Behind the motor of a robot joint, one piece must hold the rotor's rear bearing and carry the brake, encoder and electronics, and pass their heat on. Distances run backward from the motor housing's rear face, angles from the side where cables pass, anticlockwise as seen from the motor. The housing has a Ø76.04 bore and M3 threads on Ø84 at 125°, 235° and 340°. The 42 × 7 bearing starts 1.5 mm inside that bore and is pushed forward by a spring 0.8 mm thick; a Ø34.8 hub on the shaft must pass through. A Ø72 brake of 2.5 N m seats at 7.5 mm on three M3 screws, Ø62, at 0°, 120° and 240°. A heat sink with a Ø73 bore seats at 6 mm; it and three posts use M3 screws on Ø81 at 40°, 76°, 104°, 200°, 270° and 320°. Four cover posts stand on Ø101 at 45° and every 90°. The room is Ø112, less 10 mm for cables at 0°. Yearly need: 2,400.

All the centring features share one axis, so the piece is turned from 6061-T6 bar, which also conducts the heat. It is a Ø108 disc 6 mm thick, with a raised register on each face: Ø76 into the motor housing, Ø72.97 into the heat sink. Each is 1.5 mm high.

The bearing's pocket is 7.8 mm deep, for bearing and spring together, and 0.02 mm wide of the bearing, so that the spring can push it. A 1.2 mm lip holds the spring and leaves a Ø36 hole, which clears the hub.

A mill then cuts a flat 45 mm from the axis for the cables. The three screws to the housing have clearance holes. Everything behind is screwed into M3 threads in the plate itself, so no nuts are needed in the closed motor.

The model, in FreeCAD:

```python
"""Large rear plate. z runs forward along the axis, with the motor housing's rear face at z = -19; x points to the cables' side."""

import math
import FreeCAD as App
import Part
from FreeCAD import Vector

FIT = 0.015  # off the radius of a pilot or spigot
EDGE = 0.3  # broken edge
LEAD = 0.5  # lead-in
CLEARANCE = {2.5: 2.9, 3: 3.4, 4: 4.5, 5: 5.5, 6: 6.6, 10: 11}
BOARD_POSTS = (40, 200, 320)  # uneven, so that the encoder's reader fits one way only
PLATE_SCREWS, SINK_SCREWS = (125, 235, 340), (76, 104, 270)  # likewise
BRAKE_SCREWS = (0, 120, 240)


class LARGE:
    """Base, shoulder and elbow joints."""

    # shell and cap
    cap_screws, cap_screw_r = (45, 135, 225, 315), 50.5
    # ring and output flange
    small_bolt = 3
    # motor 76 x 26 on its shaft
    stator_r = 38
    ball_r, rear_ball = 21, -24.5
    plate, plate_r, plate_flat, plate_bolt_r = (-25, -19), 54, 45, 42
    # brake, encoders, heat sink and board
    brake_r, brake_bolt_r = 36, 31
    post_r = 40.5


WAVE_GAP = 0.8


def axial(r, angles, z):
    return [Vector(r * math.cos(math.radians(a)), r * math.sin(math.radians(a)), z) for a in angles]


def through_holes(places, d, depth):
    """Cylinders that run forward from their places and out of the metal at both ends."""
    return [Part.makeCylinder(d / 2, depth + 0.7, at - Vector(0, 0, 0.2)) for at in places]


def chamfered(corners):
    """Points of an outline whose corners are (r, z) or (r, z, chamfer)."""
    points = []
    for before, here, after in zip(corners[-1:] + corners, corners, corners[1:] + corners[:1]):
        for other in (before, after) if len(here) == 3 else ():
            share = here[2] / math.dist(here[:2], other[:2])
            points.append(tuple(here[k] + (other[k] - here[k]) * share for k in (0, 1)))
        if len(here) == 2:
            points.append(here)
    return points


def half_section(corners):
    """The face of a round piece."""
    points = [Vector(r, 0, z) for r, z in chamfered(corners)]
    return Part.Face(Part.makePolygon(points + points[:1]))


REGISTER = 1.5


def brake_z(s):
    """The brake's seat, which is also the heat sink's register."""
    return s.plate[0] - REGISTER


def sink_bore_r(s):
    return s.brake_r + 0.5


def rear_plate_section(s):
    (back, face), pilot_r, register_r = s.plate, s.stator_r, sink_bore_r(s) - FIT
    front, floor = face + REGISTER, s.rear_ball - WAVE_GAP
    return [(s.ball_r - 3, brake_z(s), EDGE), (register_r, brake_z(s), EDGE), (register_r, back), (s.plate_r, back, EDGE), (s.plate_r, face, EDGE), (pilot_r, face),
            (pilot_r, front, EDGE), (s.ball_r + 0.01, front, LEAD), (s.ball_r + 0.01, floor), (s.ball_r - 3, floor)]


def rear_plate_holes(s):
    back, thick = s.plate[0], s.plate[1] - s.plate[0]
    # plate screws
    holes = through_holes(axial(s.plate_bolt_r, PLATE_SCREWS, back), CLEARANCE[s.small_bolt], thick)
    # posts and heat sink
    holes += through_holes(axial(s.post_r, BOARD_POSTS + SINK_SCREWS, back) + axial(s.cap_screw_r, s.cap_screws, back), s.small_bolt, thick)
    # brake screws
    holes += through_holes(axial(s.brake_bolt_r, BRAKE_SCREWS, brake_z(s)), s.small_bolt, thick + 2 * REGISTER)
    return holes


s = LARGE

plate = half_section(rear_plate_section(s)).revolve(Vector(0, 0, 0), Vector(0, 0, 1), 360)
plate = plate.cut(Part.makeBox(20, 120, 20, Vector(s.plate_flat, -60, -32)))  # the cables' way to the branch
plate = plate.cut(rear_plate_holes(s))

result = plate
Part.show(result)
```
